Right half of a toy dart pistol's body; holds launcher and limbs. Datum: bore axis at the muzzle; x back, y up, w out from the joint plane, in mm.
- Left half: five 4.6 spigots, 1.5 long, with 1.9 screw pilots, at (78, -32), (103, -29.5), (127.3, 10), (193, -19.5), (206, 0).
- Launcher: cylinder 25 across; flange 27.6 wide, 39 high, x 101.5 to 103.5. Spring seat x 114.5 to 117, 20 high, plus a screw's ear up to y 16.1.
- Catch: x 117.3 to 120.3, slides 3.1 vertically.
- Trigger: 13 wide, moves back 8; its rear edge rests at x 154.
- Sliding torso: travels 37; floor at y -12, inner edges at w 13.25.
- Torso's blade: 3.2 thick, x 132 to 144, reaches down through the top to y 3.3; draws the plunger's hook back.
- Springs: return, 6 across, x 144 to 205 at y 13.9; trigger's, 6 across, ends at x 171.3, y -29.5; catch's, 4 across, y 14 to 20 at x 118.8.
- Dart holder's tongue: x 67 to 96, y -24.9 to -39.2, out to w 6.15.
- Leg hinge block: 10.7 x 33 plate, cemented inside at w 18.15, x 101.8 to 112.5; its flange, 17 wide, is cemented to the rib behind the spring seat, at x 117.05, w 11 to 18.15. The leg's bracket sinks through the wall to w 16.7.
- Wing knuckle: x 176 to 188, on a 3 mm pin at y -31, w 9.5; a rubber brake lies on top of it, up to y -25.9.
- Loads: 25 N cocking, 15 N trigger, 70 N abuse.
- 50,000 a year.

The neighbours ask for many seats at exact places, all open toward the joint plane. That suits a half shell in ABS, injection moulded and drawn sideways, with 1.8 mm walls and the seats as ribs standing from the outer wall. Only the wing pin's hole runs across the draw, and a slide cores it.

Ribs trap the barrel's flange and the spring seat, and guide the catch. Another stands at x 162.05, where the trigger stops after its 8 mm. On the outside, a 2 mm high rib reaches w 15.5, over the torso's floor, so the torso can slide but not lift off.

Wells bring the screw heads to 3.4 mm from the joint, so an 8 mm screw still bites 6.1 mm into the left half, spigot included. Two neighbouring sockets fit their spigots with 0.2 mm of play and locate the halves; the other three have 0.6 mm, so they don't fight them. Lugs of 4.4 and 6.1 mm hold the wing's pin on both sides of its knuckle.

The part in CadQuery (millimetres):

```python
"""Frame right. It is drawn with Z as the brief's w, then mirrored: in the finished part w runs along -Z."""

import math
import cadquery as cq

WALL = 1.8
DRAFT, RIB_DRAFT = 2, 0.6
PLAY = 0.2
CLEAR_D, WELL_D = 2.8, 5
BOSS_D, WELL_BOSS_D, SPIGOT_L, WELL_FLOOR = 4.6, 7.8, 1.5, 1.9
PIN_D = 3
BRAKE_T = 2
BRAKE_SQUEEZE = 0.4
SHUT_OFF = 2.2
HIP_W, GUARD_W, BEAM_W, RECEIVER_W = 20, 11.5, 8, 13
PELVIS = [(99, -22), (123.3, -22), (123.3, 29), (109, 29), (99, 22.5)]
PELVIS_BEVEL, HIP_PLATE = ((21.5, 17.8), (29, 14.5)), (99, 123.3, -22, 21.5)
POST = [(95, -19.4), (95, -35), (114, -35), (114, -12), (99, -12), (99, -19.4)]
POST_BEVEL = (-23, HIP_W), (-35, 17.5)
RAIL = [(106, -13.6), (106, -35.9), (194, -35.9), (195.5, -29.5, 6), (202, -25.5), (211, -24.5, 6), (216, -18), (216, -14.2), (213, -14.2), (212, -13.6)]
RAIL_BEVEL, RAIL_TAIL = ((-23, HIP_W), (-35.6, GUARD_W)), ((200, HIP_W), (216, 15))
GUARD_FRONT = [(105, -30), (107.5, -37), (119, -52.6)]
GUARD = [*GUARD_FRONT, (138, -52.4), (148, -51, 2), (156, -64.6, 2), (160, -63.6), (162, -60.4), (154.2, -54.6), (170.4, -36.1), (170.4, -30)]
CHEEK, CHEEK_BEVEL = [*GUARD_FRONT, (122, -52.5), (122, -30)], ((-35, 17.5), (-52.6, GUARD_W))
OPENING = [(112.5, -24, 2), (111.6, -36.5, 4), (121, -48.4, 4), (137, -48.2), (150, -47, 6), (153.5, -37, 10), (153.5, -24, 1)]
SCOOP, SCOOP_FLOOR = [(146, -24.7), (146, -46), (156, -46), (167, -33, 4), (160, -24.7, 8)], ((152, 9), (168, 13.5))
GUARD_ROOM = [(153.3, -30), (153.3, -50), (155, -50.9), (168.6, -35.4), (168.6, -30)]
STUB_ROOM = [(151.5, -53.6), (156.8, -62.6), (159, -62), (159.7, -60.9)]
BEAM = [(71, -23), (71, -41), (84, -41), (86, -38.5), (90, -38.5), (93.5, -41.3), (100, -41.3, 2.5), (100, -23)]
RECEIVER, RECEIVER_BEVEL = [(118, -22), (206, -22), (213, -15), (213, 19), (118, 19)], ((15, RECEIVER_W), (19, 9))
SLIDE_RIB = (126, 212.5, -11.7, -9.7), 15.5
RIVETS, RIVET_D = [(118, 13), (118, -13)], 5.4
NAME_PLATE, PLATE_BOSS = [(126, -22, 3), (199, -22, 3), (199, -15.3, 3), (126, -15.3, 3)], (131, -18.7)
BEAM_NOTCH = [(82, -42), (82, -35.8), (88, -35.8), (93, -42)]
FRAME_SCREWS = [(78, -32), (103, -29.5), (127.3, 10), (193, -19.5), (206, 0)]
STROKE = 35
TRIGGER_PULL = 8
CATCH_LIFT = 0.9
HOOK_GAP = 2  # free run between the torso's blade and the plunger's hook, so that the launcher's rubber pad, which gives 0.9, takes the whole blow
SLIDE_TRAVEL = STROKE + HOOK_GAP
BARREL_TIP = 1
FLANGE_X = 101.5
FLANGE_T = 2
BARREL_OUTSIDE = [(BARREL_TIP, 8.3), (46, 8.75), (48, 11.5), (52, 11.55), (52, 11.75), (55, 11.8), (55, 12), (FLANGE_X, 12.5)]
ROD_LOW = -5
ROD_TOP = 3
ROD_W = 1.8
SEAT_X = 114.5
SEAT_T = 2.5
SEAT_H = 10
CATCH_X, CATCH_T, CATCH_W, CATCH_FOOT, CATCH_TOP = 117.3, 3, 6, -12.6, 10.5
BLADE_X0 = 132
BLADE_X1 = 144
BLADE_W = 1.6
RETURN_SPRING_SEAT = BLADE_X1 - 0.5  # shoulders of the frame hold the spring here until the blade's ramp lifts it off them
TRIGGER = [(141, -21.5), (142.7, -32, 16), (141, -41, 9), (137, -46), (147, -46, 4), (154, -38.5), (154, -21.5)]
TRIGGER_W = 6.5
TRIGGER_BAR = [(105.7, -22), (154, -22), (154, -18), (119, -18), (118.4, -15.3), (110.6, CATCH_FOOT + CATCH_LIFT), (105.7, CATCH_FOOT + CATCH_LIFT)]
TRIGGER_STOP = TRIGGER[-1][0] + TRIGGER_PULL
TRIGGER_WAY = [(140.3, -21), (140.3, -46.5), (155.6, -46.5), (TRIGGER_STOP, -39.3), (TRIGGER_STOP, -21)]
TRIGGER_SPRING_Z, RETURN_SPRING_Z, RETURN_SPRING_END, CATCH_SPRING_END = -29.5, 13.9, 205, 20
HIP_X = 105.5
HIP_OUT = 22
KNUCKLE_R = 3.7
BRACKET_H = 6.2
KNUCKLE_H = 14.5
BRACKET_TAIL = 111.9
KEEL = [(-18, -2), (-12, -5.3), (-4.4, -5.3), (-2.2, -2.9), (-2.2, -2)]  # keels under the leg's hinge bracket, seen from the hip's axis; they sink into the leg and into this half's front
TONGUE_TOP = -24.85
TONGUE_BOTTOM = -39.15
TONGUE_W = BEAM_W - WALL - 0.05
WING_Z = -31
WING_OUT = 9.5
WING_KNUCKLE = (176, 188, 3.5)
WING_LUG_T = 4.4
WING_BRAKE_Z = WING_Z + WING_KNUCKLE[2] - BRAKE_SQUEEZE + BRAKE_T


def rect(x0, x1, y0, y1):
    return [(x0, y0), (x1, y0), (x1, y1), (x0, y1)]


def along_x(a, b):
    """The facet through two (y, z) points that runs along X."""
    return (0, *a), (100, *a), (0, *b)


def along_y(a, b):
    """The facet through two (x, z) points that runs along Y."""
    return (a[0], 0, a[1]), (a[0], 100, a[1]), (b[0], 0, b[1])


def facet_plane(facet, inside):
    """The plane of a facet, its normal pointing away from the point inside."""
    a, b, c = (cq.Vector(*p) for p in facet)
    normal = (b - a).cross(c - a).normalized()
    return cq.Plane(a, b - a, normal if normal.dot(a - inside) > 0 else normal * -1)


def section(outline, z, inset=0, draw=0):
    """The wire of an outline at height z, its edges moved inward by inset, and by draw for the draft."""
    if sum(a[0] * b[1] - b[0] * a[1] for a, b in zip(outline, [*outline[1:], outline[0]])) < 0:
        outline = outline[::-1]
    points = [cq.Vector(p[0], p[1], 0) for p in outline]
    wire = cq.Workplane("XY", origin=(0, 0, z))
    for k, point in enumerate(points):
        a, b = (point - points[k - 1]).normalized(), (points[(k + 1) % len(points)] - point).normalized()
        turn, bend = a.cross(b).z, 1 + a.dot(b)
        side = math.copysign(1, turn)
        place = point + cq.Vector(-a.y - b.y, a.x + b.x, 0) * ((inset + draw) / bend)
        radius = outline[k][2] - inset * side if len(outline[k]) > 2 else 0
        radius = radius - draw * side if radius > 0.75 else 0
        trim = radius * abs(turn) / bend
        start, end = place - a * trim, place + b * trim
        wire = wire.lineTo(start.x, start.y) if k else wire.moveTo(start.x, start.y)
        if radius:
            middle = place + (b - a).normalized() * (radius / math.sqrt(bend / 2) - radius)
            wire = wire.threePointArc((middle.x, middle.y), (end.x, end.y))
    return wire.close().val()


def pad(outline, base, top, wall=0, facets=(), taper=DRAFT):
    """An outline extruded from base to top with draft, and cut by facets.
    With wall: the room inside it, open at the base."""
    height = abs(top - base) - wall
    end = base + math.copysign(height, top - base)
    foot = section(outline, base, wall)
    if taper:
        head = section(outline, end, wall, height * math.tan(math.radians(taper)))
        part = cq.Workplane(obj=cq.Solid.makeLoft([foot, head], True))
    else:
        part = cq.Workplane(obj=cq.Solid.extrudeLinear(foot, [], cq.Vector(0, 0, end - base)))
    for facet in facets:
        plane = facet_plane(facet, foot.Center())
        part = part.cut(cq.Workplane(plane).workplane(offset=-wall).rect(600, 600).extrude(60))
    return part.val()


def rib(x0, x1, y0, y1, tip, root):
    """A rib or a slot of these sizes at its tip, thicker toward its root."""
    return pad(rect(x0, x1, y0, y1), tip, root, taper=-RIB_DRAFT)


def post(at, d, tip, root):
    """A boss, peg or cored hole of diameter d at its tip, thicker toward its root."""
    length = root - tip
    return cq.Solid.makeCone(d / 2, d / 2 + length * math.tan(math.radians(RIB_DRAFT)), length, cq.Vector(*at, tip), cq.Vector(0, 0, 1))


def rod(start, way, d, length):
    return cq.Solid.makeCylinder(d / 2, length, cq.Vector(*start), cq.Vector(*way))


def pin(at, d, z0, z1):
    """A short peg or a hole, without draft."""
    return rod((*at, z0), (0, 0, 1), d, z1 - z0)


def block(x0, x1, y0, y1, z0, z1):
    return cq.Solid.makeBox(x1 - x0, y1 - y0, z1 - z0, cq.Vector(x0, y0, z0))


def dome(at, z, d, height, sunk=0.4):
    """A rivet head at height z, its foot sunk into the wall."""
    radius = (d * d / 4 + height * height) / (2 * height)
    foot = math.degrees(math.asin((radius - height - sunk) / radius))
    return cq.Solid.makeSphere(radius, cq.Vector(*at, z + height - radius), cq.Vector(0, 0, 1), foot, 90, 360)


def group(solids):
    """Several solids on one workplane."""
    return cq.Workplane("XY").newObject(solids)


def frame_blocks(wall=0):
    return [pad(PELVIS, 0, PELVIS_BEVEL[0][1], wall, [along_x(*PELVIS_BEVEL)]), pad(rect(*HIP_PLATE), 0, HIP_W, wall), pad(POST, 0, HIP_W, wall, [along_x(*POST_BEVEL)]),
            pad(RAIL, 0, HIP_W, wall, [along_x(*RAIL_BEVEL), along_y(*RAIL_TAIL)]), pad(BEAM, 0, BEAM_W, wall),
            pad(RECEIVER, 0, RECEIVER_W, wall, [along_x(*RECEIVER_BEVEL)])]


def finger_room(wall=0):
    """The opening of the trigger guard and the scoop behind it."""
    return [pad(OPENING, 0, HIP_W + 1, -wall, taper=-DRAFT), pad(SCOOP, HIP_W + 1, 5, -wall, [along_y(*SCOOP_FLOOR)])]


def frame_skin():
    """The outside of the frame half, with the screws' wells."""
    x, y = PLATE_BOSS
    return (
        group([*frame_blocks(), pad(GUARD, 0, GUARD_W), pad(CHEEK, 0, HIP_W, facets=[along_x(*CHEEK_BEVEL)])])
        .combine()
        .cut(group(finger_room()))
        .union(group([pad(rect(*SLIDE_RIB[0]), RECEIVER_W - 0.2, SLIDE_RIB[1], taper=1)]))
        .union(group([dome(at, HIP_W, RIVET_D, 1.3) for at in RIVETS]))
        .cut(group([pad(NAME_PLATE, HIP_W, HIP_W - 0.4, taper=0)]))
        .union(group([pin((x, y), 4.8, HIP_W - 0.5, HIP_W + 0.5)]))
        .cut(group([block(x - 0.5, x + 0.5, y - 2.5, y + 2.5, HIP_W, HIP_W + 1)]))
        .cut(group([pad(BEAM_NOTCH, BEAM_W - 0.6, BEAM_W + 1, taper=0)]))
        .cut(group([post(at, WELL_D, SPIGOT_L + WELL_FLOOR, HIP_W + 1) for at in FRAME_SCREWS]))
    )


def frame_ribs():
    """Seats and guides of the launcher."""
    flange, seat, catch, lug0, lug1 = FLANGE_X + FLANGE_T + 0.2, SEAT_X - 0.2, CATCH_X + CATCH_T / 2, *WING_KNUCKLE[:2]
    stop, shelf = TRIGGER_STOP + 0.05, WING_BRAKE_Z + 0.1
    ribs = [(flange, TRIGGER_BAR[0][0] - 0.05, -24, -17, 0), (flange, flange + 1.5, 17, 29, 0),  # barrel flange, trigger's front stop
            (seat - 1.2, seat + 1.6, -SEAT_H - 1.5, -SEAT_H - 0.2, 0),  # spring seat, on the edge that has no ear in this half
            (SEAT_X + SEAT_T + 0.05, catch, -9.4, 9.4, CATCH_W + 0.25),  # behind the seat, beside the catch
            (CATCH_X + CATCH_T + 0.3, 122.1, -11, 9.5, 0),  # behind the catch
            *((catch - 1, 122, z - 0.7, z + 0.7, CATCH_W + 0.25) for z in (-8.7, -4, 4, 8.7)),  # ties between the two
            (catch + 0.4, 122, CATCH_TOP + CATCH_LIFT + 0.05, CATCH_SPRING_END + 1, 2.4),  # catch's stop, and its spring's pocket
            (seat, 123, CATCH_SPRING_END, CATCH_SPRING_END + 1.5, 0), (seat, seat + 1.5, 16.6, CATCH_SPRING_END + 1, 0),
            (127, 128.4, -17.7, -14.5, 0), (152, 153.4, -17.7, -14.5, 0),  # trigger's guides
            (stop, stop + 1.6, -23, -14.5, 0), (stop, stop + 1.6, -42, -22, 3.4),  # its rear stop, as high as the finger pushes
            (168.5, lug0 - 2, TRIGGER_SPRING_Z + 3.3, TRIGGER_SPRING_Z + 4.7, 0), (168.5, lug0 - 2, TRIGGER_SPRING_Z - 0.7, TRIGGER_SPRING_Z + 0.7, 3.3),
            (lug0 - WING_LUG_T - 0.3, lug0 - 0.3, -36, TRIGGER_SPRING_Z + 4.7, 0), (lug1 + 0.3, lug1 + WING_LUG_T + 2, -36, WING_Z + 4.2, WING_OUT - 4),  # wing's lugs
            (lug1 + 0.3, lug1 + 1.9, -36, shelf + 1.5, 0),
            (lug0 - 1, lug1 + 1, shelf, shelf + 1.5, 0),  # carries the wing's brake pad
            (BLADE_X1 - 3, RETURN_SPRING_END + 1, RETURN_SPRING_Z - 4.7, RETURN_SPRING_Z - 3.3, 0),  # return spring's channel
            (BLADE_X1 - 3, RETURN_SPRING_END + 1, RETURN_SPRING_Z - 0.7, RETURN_SPRING_Z + 0.7, 3.3),
            (RETURN_SPRING_SEAT - 1.6, RETURN_SPRING_SEAT, RETURN_SPRING_Z - 4.6, 19, BLADE_W + 0.3),  # its seats
            (RETURN_SPRING_END, RETURN_SPRING_END + 1.6, RETURN_SPRING_Z - 4.7, 19, 0)]
    return [rib(*sizes, tip or -0.01, HIP_W) for *sizes, tip in ribs]


def pelvis_keel_way():
    return pad(rect(PELVIS[0][0] - 1, HIP_X, -BRACKET_H - 0.2, BRACKET_H + 0.2), HIP_OUT + KEEL[1][1] - 0.3, HIP_W + 1, taper=-SHUT_OFF)


def frame_ways():
    """What passes through the rim and the ribs."""
    return [rod((97, 0, 0), (1, 0, 0), 2 * BARREL_OUTSIDE[-1][1] + 0.2, FLANGE_X - 97),
            block(119.8, 123, ROD_LOW - PLAY, ROD_TOP + PLAY, -1, ROD_W + PLAY),
            block(BLADE_X0 - 0.15, BLADE_X1 + SLIDE_TRAVEL + 0.15, 8, 20, -1, BLADE_W + 0.4),
            pad(rect(BEAM[0][0] - 1, BEAM[0][0] + 4, TONGUE_BOTTOM - 0.04, TONGUE_TOP + 0.04), 0, TONGUE_W + 0.04),
            pad(TRIGGER_WAY, TRIGGER_W + 0.25, -1, taper=-RIB_DRAFT),
            pad(rect(WING_KNUCKLE[0] - 0.2, WING_KNUCKLE[1] + 0.2, -38, WING_Z + WING_KNUCKLE[2] + 0.5), HIP_W, -1, taper=-RIB_DRAFT),
            block(HIP_X - KNUCKLE_R - PLAY, HIP_X + KNUCKLE_R + PLAY, -KNUCKLE_H - PLAY, KNUCKLE_H + PLAY, HIP_W - WALL - 0.1, HIP_W + 1),
            pelvis_keel_way(),
            block(HIP_X, BRACKET_TAIL + 0.6, -BRACKET_H - 0.3, BRACKET_H + 0.3, HIP_W - WALL - 0.1, HIP_W + 1)]


def wing_pin_hole(length):
    """The wing's pin is pressed in from behind."""
    return rod((WING_KNUCKLE[0] - WING_LUG_T - 0.6, WING_Z, WING_OUT), (1, 0, 0), PIN_D, length)


def frame_half():
    bosses = [post(at, WELL_BOSS_D, -0.01, HIP_W) for at in FRAME_SCREWS]
    room = (
        group([*frame_blocks(WALL), pad(GUARD_ROOM, 0, GUARD_W - WALL)])
        .combine()
        .cut(group(finger_room(WALL)))
        .cut(group([*frame_ribs(), *bosses]))
    )
    part = (
        frame_skin()
        .cut(room)
        .cut(group([pad(STUB_ROOM, 0, GUARD_W - WALL, taper=RIB_DRAFT)]))
        .cut(group([*frame_ways(), wing_pin_hole(30)]))
    )
    for at in FRAME_SCREWS:
        play = PLAY if at in FRAME_SCREWS[1:3] else 0.6  # two neighbouring spigots locate the halves
        part = part.cut(group([pin(at, BOSS_D + play, -1, SPIGOT_L), pin(at, CLEAR_D, 0, 5)]))
    return part


piece = frame_half()

result = piece.mirror("XY")
```
